- One of two bearings, pushed in from opposite sides, on which a drone's arm folds. They are also the rubbing faces of its brake.
- Arm knuckle: aluminium, 22 wide, plain hole 8.0 right through.
- Pin: hardened stainless steel, 5.97.
- Beside the knuckle, a steel collar 9.94 across, with a flat 3.6 from its axis, and an aluminium ear press from the two sides. Their faces are 24 apart.
- Clamp force along the axis: 650 N, for a braking torque near 1.3 N m.
- Radial load from a knock on the folded arm: 2,250 N on the pair.
- Turns 93° by hand, a few times a day; outdoors, dusty, no lubrication.
- Yearly need: 1,920.

A dry, slow joint in aluminium needs a bearing that will not corrode it or need grease. Acetal meets both needs and turns cleanly from bar.

- The body is 8.08 mm across for a light press into the 8 mm hole. It does not strain the knuckle as a metal bush would.
- The bore is 6.1 mm, 0.13 mm over the pin, which leaves play after pressing.
- Each bush is 10.8 mm long, so the pair nearly fills the 22 mm knuckle and leaves 0.4 mm between the ends. The mean pressure is 2,250 / (2 × 10.8 × 6) = 17 MPa. The edges see more and are to be tested.
- A flange 11 mm across and 1 mm thick fills the gap on each side. Under the collar 650 N acts on about 42 mm², some 15 MPa.
- A 0.4 mm chamfer starts the bush in its hole.

The part in FreeCAD (millimetres):

```python
"""Hinge bush."""

import FreeCAD as App
import Part
from FreeCAD import Vector

PIN_D = 6
BUSH_D, BUSH_L, BUSH_FLANGE, BUSH_TIGHT, BUSH_PLAY = 8, 10.8, (11, 1), 0.08, 0.1


def lathed(points):
    """A solid of revolution about z through points (radius, z)."""
    corners = [Vector(x, 0, z) for x, z in points]
    profile = Part.Face(Part.makePolygon(corners + corners[:1]))
    return profile.revolve(Vector(0, 0, 0), Vector(0, 0, 1), 360)


r, bore, (flange, thick) = (BUSH_D + BUSH_TIGHT) / 2, (PIN_D + BUSH_PLAY) / 2, BUSH_FLANGE

result = lathed([(bore, -thick), (flange / 2, -thick), (flange / 2, 0), (r, 0), (r, BUSH_L - 0.4), (r - 0.4, BUSH_L), (bore, BUSH_L)])
Part.show(result)
```
